A cylinder tilts the robot's head through a pair of equal arms on the head's shaft. Design one of the pair.

Datum: the shaft's axis. The shaft's end is 26 mm square. The two arms stand 21 apart, with the cylinder's 20 mm wide eye between them on a 16 mm pin; a 45 mm spacer tube sits between them round the shaft. The cylinder's other pin is 277 below the axis and 18 to the left. Pin to pin it measures 230 closed and 330 open. In the middle position the arms point left.

The head must turn 45° each way. At relief pressure the cylinder pushes with 12.7 kN and pulls with 9.1, and we want at least 350 N m of pull torque everywhere. Wet and gritty; 50 a year.

The length comes first. With 65 mm from shaft to pin, the cylinder measures 233 mm at one end of the tilt and 324 at the other, so it stays inside its 230 to 330. The shortest true lever is then 42 mm, and 9.1 kN × 42 mm = 380 N m.

Each arm takes half the push, 6.35 kN. Laser-cut S355, 10 mm thick, is enough. The pin's hole bears 40 MPa. Just outside the square hole the arm is 53 mm high and bends with about 70 MPa. The square carries up to 6.35 kN × 65 mm = 413 N m, with about 185 MPa at its corners.

The outline is a 58 mm round hub that tapers to a 36 mm eye. The square hole is 26.4, so it slips on; this gives a little play at the head. The pin's hole is reamed to 16, and the piece is zinc-plated.

The part in OpenSCAD (millimetres):

```openscad
// Tilt lever.

$fn = 96;

PIN_D = 16;
LUG_T = 10;
LUG_R = 18;
TILT_SQUARE = 26;
LEVER_L = 65;
LEVER_R = 29;

// Round holes, to be cut from a profile.
module round_holes(d, centres) {
    for (c = centres)
        translate(c) circle(d = d);
}

module lever() {
    linear_extrude(height = LUG_T)
        difference() {
            union() {
                circle(r = LEVER_R);
                polygon([
                    [-6, LEVER_R - 1],
                    [-LEVER_L, LUG_R],
                    [-LEVER_L, -LUG_R],
                    [-6, 1 - LEVER_R]
                ]);
                translate([-LEVER_L, 0]) circle(r = LUG_R);
            }
            square(TILT_SQUARE + 0.4, center = true);
            round_holes(PIN_D, [[-LEVER_L, 0]]);
        }
}

lever();
```
